An outdoor car charger has an aluminium shell that blocks radio. This strip covers the radio slot and frames the status light. 20,000 a year.

- Datum: middle of the shell's lower front edge; x to the right, z up.
- Bed in the front, 1.5 mm deep: x = -75.2 to -51.8. Below a 45° step that starts at z = 109, it widens to x = -42.8. Step corners 4.5 mm radius.
- The shell's ends start at z = 0 and 301.5 on the front face and fall 20° toward the wall. Cap lips lie on them.
- Foam tape, 23 x 292 x 1 mm, lies level with the bed's floor, centred on x = -63.5, z = 150.
- Light guide, fixed to the shell: upright, round-ended, 21 x 3.5 mm, centred on x = -47.5, z = 20, level with the front face.
- The finished front is flush.
- Sun warms it by 45 K. The shell grows 23 x 10⁻⁶ per K.

Radio has to pass, so the strip is plastic: PC V0, injection moulded in a polished cavity. It is 1.5 mm thick to lie flush, with 0.2 mm of play at each long side.

The strip starts at z = 0.5. The upper end is square and stops at z = 300.5. At the strip's back the shell's end has already fallen 1.5 x tan 20° = 0.55 mm, to z = 300.95, and a strip that reached it would stand above it in the sun.

PC grows about 42 x 10⁻⁶ per K more than the shell. Over 45 K that is 42 x 10⁻⁶ x 45 x 150 = 0.3 mm at each end, so only the tape holds the strip, and takes the movement in shear.

Three places need room for this movement. A strip from z = 0 would have no gap to the cap's lower lip and would run 0.3 mm into it when hot. One that stopped at z = 300.95, level with the shell's end at the back, would stand 0.3 mm above it when hot and press into the cap's foam gasket. The light's slot, 130 mm from the middle, shifts 0.25 mm. With only 0.1 mm round the guide it would run 0.15 mm into the guide, so the slot is 21.8 mm long and has 0.4 mm at each end. That leaves 0.2 mm at the lower lip, 0.15 mm below the shell's upper end and 0.15 mm at the guide. All three still need a test in hot sun.

A flute 0.3 mm deep runs above the light.

CAD program (CadQuery, mm):

```python
"""Stripe, lying on its back: y is the brief's z, and z runs from the strip's back (0) to its front."""

import math
import cadquery as cq

HEIGHT = 301.5
MITRE = 20
FALL = math.tan(math.radians(MITRE))
STRIPE_X, STRIPE_W, STRIPE_WIDE, STRIPE_STEP, STRIPE_T = -75, 23, 32, 109, 1.5
LIGHT, LIGHT_L, LIGHT_W = (-47.5, 20), 21, 3.5

left, narrow, wide = STRIPE_X, STRIPE_X + STRIPE_W, STRIPE_X + STRIPE_WIDE
bottom, top = 0.5, HEIGHT - STRIPE_T * FALL - 0.45  # room for the strip to grow 0.3 at each end in the sun

stripe = (
    cq.Workplane("XY")
    .polyline([(left, bottom), (wide, bottom), (wide, STRIPE_STEP), (narrow, STRIPE_STEP + wide - narrow), (narrow, top), (left, top)])
    .close()
    .extrude(STRIPE_T)
    .edges("|Z")
    .filter(lambda e: bottom + 1 < e.Center().y < top - 1)
    .fillet(4.5)
)

light = (
    cq.Workplane("XY")
    .center(*LIGHT)
    .slot2D(LIGHT_L + 0.8, LIGHT_W + 0.2, 90)  # the slot shifts 0.25 along the fixed guide in the sun
    .extrude(STRIPE_T)
)

# shallow flute above the light
flute = (
    cq.Workplane("XY", origin=(0, 0, STRIPE_T))
    .center(LIGHT[0], 69)
    .slot2D(73, LIGHT_W, 90)
    .extrude(-0.3)
)

result = stripe.cut(light).cut(flute)
```
